Two motor leads leave a steel tube through a notch in its rear edge, and this part protects them there.
- Tube: 58 mm bore, 65 mm outside, painted.
- Notch: 9 mm wide, open at the rear edge, with a round end centred 8.5 mm from that edge.
- Leads: two, 1.8 mm across the insulation, side by side. They are threaded through before they are soldered.
- A cast cap closes the tube's rear edge. Its 2.2 mm high locating rim, inside the bore, has a gap of 13.4 mm at the notch, and this part should set the cap's angle to the tube by that gap.
- A cable tie just inside may pull against it.
- Greasy, dry, warm from the motor. 50,000 a year.

The notch is open at one side, so the part can slide in from the edge with the leads already through it, and the cap then shuts it in. It needs no slit. Its rear end is flat and flush with the tube.

Nitrile rubber stands the grease and gives way as it is pushed in. The waist fills the notch and the 3.5 mm wall. Lips 1.5 mm thick overlap the steel by 2 mm at the sides and round the end, inside and out, so a pull on the tie can't drag it through.

That overlap makes it 13 mm wide, which leaves 0.2 mm each side in the cap's gap and sets the cap's angle.

The two holes are 1.8 mm, size for size with the leads, 2.6 mm apart and 5.5 mm from the edge. The outer lip's free edge is rounded by 0.5 mm.

The part in build123d (millimetres):

```python
"""Grommet."""

from build123d import *

TUBE_D, TUBE_L = 65, 55
TUBE_BORE = 58
NOTCH_W, NOTCH_CENTRE = 9, 8.5
GROMMET_W, GROMMET_LIP, GROMMET_EDGE, LEAD_D, LEAD_X, LEAD_Z = 13, 1.5, 0.5, 1.8, 1.3, 5.5
UP = (Align.CENTER, Align.CENTER, Align.MIN)


def tongue(width):
    """A round-ended strip that runs in from the tube's rear edge, seen from above."""
    with BuildSketch(Plane.XZ) as strip:
        Rectangle(width, NOTCH_CENTRE, align=(Align.CENTER, Align.MIN))
        with Locations((0, NOTCH_CENTRE)):
            Circle(width / 2)
    return strip.sketch


def tube_wall(bore_d, outer_d):
    with BuildPart() as wall:
        Cylinder(outer_d / 2, TUBE_L, align=UP)
        Cylinder(bore_d / 2, TUBE_L, align=UP, mode=Mode.SUBTRACT)
    return wall.part


with BuildPart() as grommet:
    extrude(tongue(GROMMET_W), amount=TUBE_D, dir=(0, 1, 0))
    add(tube_wall(TUBE_BORE - 2 * GROMMET_LIP, TUBE_D + 2 * GROMMET_LIP), mode=Mode.INTERSECT)
    fillet([e for e in grommet.faces().sort_by(Axis.Y)[-1].edges() if e.center().Z > 1], GROMMET_EDGE)
    waist = extrude(tongue(NOTCH_W), amount=TUBE_D, dir=(0, 1, 0), mode=Mode.PRIVATE)
    add(tube_wall(TUBE_BORE, TUBE_D).cut(waist), mode=Mode.SUBTRACT)
    with BuildSketch(Plane.XZ):
        with Locations((-LEAD_X, LEAD_Z), (LEAD_X, LEAD_Z)):
            Circle(LEAD_D / 2)
    extrude(amount=-TUBE_D, mode=Mode.SUBTRACT)

result = grommet.part
```
